The left eye of a robot's head is tipped up and down by a servo in the chin. Please design the link between them.

Datum is the middle of the hole in the servo's horn; x right, y rear, z up. The horn is 1.5 mm thick, its 1.3 mm hole runs along y, and the link leaves it to the rear. The eye's lever is 3 mm thick; its 1.3 mm hole runs along x, with its middle at (8.1, 26.2, 44.1), and the link arrives from the left. Each hole gets a crimped collar 1.2 mm thick on either side.

In the way: the servo's case, whose front is at y = 8.3 and whose top is at z = 7.6; the eye's shelf, with its rear edge at y = 19.7 between z = 38 and 43; and the link that turns the same eye sideways, rising at x = −2. The link enters the head's shell through a slot that spans x = −3.3 to 2.5, open below and closed above z = 22.1.

The horn swings 15° each way. A stalled servo pushes with 13 N. 20 a year.

The end bends alone would leave a straight run that scrapes the servo's case, so one 1.2 mm spring wire takes four bends. It rises in front of the servo's case, slants back over it, passes behind the shelf and turns into the lever from the left. On the way it leans up to 3 mm to the right, away from the neighbouring link.

Both ends are plain straight pins, so no separate joints are needed. Each runs 1.6 mm past its lever, room for the 1.2 mm collar. On the other side the corner lies 3.6 mm off: the collar plus the 2.4 mm bend radius. With 0.1 mm of play the pins can lean as the horn swings.

The detour puts the wire up to 5.5 mm off the line between its pins. At stall that is 13 × 5.5 = 72 N·mm on 0.17 mm³, about 420 MPa. Hard-drawn 301 springs back from that; soft wire would stay bent.

CAD program (build123d, mm):

```python
"""Left pitch wire."""

from math import cos, radians, sin
from build123d import *

X = Vector(1, 0, 0)
Y = Vector(0, 1, 0)
HORN_TOP = 15.9
HORN_T = 1.5
HORN_HOLES = (6.5, 8.5, 10.5, 12.5, 14.5)
BUSH_LEN = 5.2
FLOAT = 0.1
BEARING_LEN = BUSH_LEN - 2 * FLOAT
CHIN_FRONT = -26.5
CHIN_SHAFT_X = 35.4
UPPER_Z = 8.4
HORN_DROOP = 6
EYE_Y = -22
EYE_Z = 62
NOSE_W = 18.6
CRADLE_X = NOSE_W / 2 + FLOAT
WIRE_D, WIRE_R = 1.2, 2.4
KEEPER_T = 1.2
WIRE_OFF, WIRE_TAIL = KEEPER_T + WIRE_R, KEEPER_T + 0.4  # from a lever's faces to the wire's leg and to its end
PITCH_KNEES = [(20.3, -36.3, 17), (19, -18.5, 39)]
LEVER_T = 3
PITCH_LEVER = (6.5, -11)  # y and z from the eye's middle


def horn_hole(z, radius):
    """A hole in the horn of a right chin servo."""
    return Vector(CHIN_SHAFT_X - radius * cos(radians(HORN_DROOP)), CHIN_FRONT - HORN_TOP + HORN_T / 2, z - radius * sin(radians(HORN_DROOP)))


PITCH_HORN = horn_hole(UPPER_Z, HORN_HOLES[-1])
PITCH_PIN = Vector(CRADLE_X + BEARING_LEN - LEVER_T / 2, EYE_Y + PITCH_LEVER[0], EYE_Z + PITCH_LEVER[1])


def pitch_wire_path():
    """From the upper horn to the cradle, a plain pin at each end; counted from the horn's hole."""
    corners = [PITCH_HORN - Y * (HORN_T / 2 + WIRE_TAIL), PITCH_HORN + Y * (HORN_T / 2 + WIRE_OFF), *map(Vector, PITCH_KNEES),
               PITCH_PIN + X * (LEVER_T / 2 + WIRE_OFF), PITCH_PIN - X * (LEVER_T / 2 + WIRE_TAIL)]
    return [corner - PITCH_HORN for corner in corners]


def wire(corners):
    with BuildPart() as part:
        with BuildLine():
            FilletPolyline(*corners, radius=WIRE_R)
        with BuildSketch(Plane(origin=corners[0], z_dir=corners[1] - corners[0])):
            Circle(WIRE_D / 2)
        sweep()
    return part.part


def make_right_pitch_wire():
    return wire(pitch_wire_path())


part = make_right_pitch_wire()

with BuildPart() as other:
    add(part)
    mirror(about=Plane.YZ, mode=Mode.REPLACE)

result = other.part
```
